A toothed belt on our gantry's bridge is tensioned by sliding its idler along the steel top of the bridge. We need the fixed abutment that an M8 x 50 jack screw, threaded to its head, works against.

The idler's slide is a plate 12.7 mm thick, lying flat on the bridge. The screw pushes on its tail edge with 3.2 kN at rest, which is two belt strands at 1,600 N, and with up to 4.6 kN at the drive's peak. The slide travels 28 mm in all, and the screw must follow it over the whole way. The head is 13 mm across and has to turn freely above the bridge. The belt strands run 60 mm to either side of the screw, and a cover closes the space 70 mm above the bridge. Twelve a year.

The screw has 50 mm under its head and must travel 28, which leaves 22 for the block. Bar 19 mm square fits and still gives the M8 thread more than two diameters.

The hole sits 7 mm above the bridge. The screw's head, 6.5 in radius, then clears the surface by 0.5 mm, and its tip meets the 12.7 mm slide close to mid-thickness. Keeping the push low also keeps the tipping moment small, 4.6 kN x 7 mm = 32 N m at the peak.

I make the block 70 mm long, and that leaves 25 mm to each belt strand, or 21 beside the welds. A 4 mm fillet runs along each end and 20 mm round the corner onto the head's side, which keeps 30 mm bare in the middle for the 13 mm head. The slide's side gets no weld at all. Of the screw's 50 mm, travel and block leave only 3 spare, so beads along both long sides would stop the head and the slide short of their 28 mm. They would also run into the thread, whose lower edge is 3 mm above the bridge. The two welds, 39 mm each with a throat of 2.8 mm, take the 4.6 kN at 21 MPa in shear, and the tipping adds less than 60 MPa, which is little for S235. It is S235, sawn from bar, drilled and tapped through, then welded down and painted with the bridge.

CAD program (build123d, mm):

```python
"""Jack block."""

from build123d import *

PX = (1, 0, 0)
PY = (0, 1, 0)
PZ = (0, 0, 1)
STANDING, HANGING = (Align.CENTER, Align.CENTER, Align.MIN), (Align.CENTER, Align.CENTER, Align.MAX)
T19 = 19.05
JACK_Z = 7


def at(origin=(0, 0, 0), z=PZ, x=None):
    """A place by its origin and the ways of its z and x axes."""
    return Plane(tuple(origin), x_dir=x or (PY if abs(tuple(z)[0]) > 0.99 else PX), z_dir=z).location


def drill(d, depth, points, face=PZ):
    with Locations(*[at(p, face) for p in points]):
        Cylinder(d / 2, depth, align=HANGING, mode=Mode.SUBTRACT)


with BuildPart() as p:
    Box(70, T19, T19, align=STANDING)
    drill(8, T19, [(0, T19 / 2, JACK_Z)], PY)

result = p.part
```
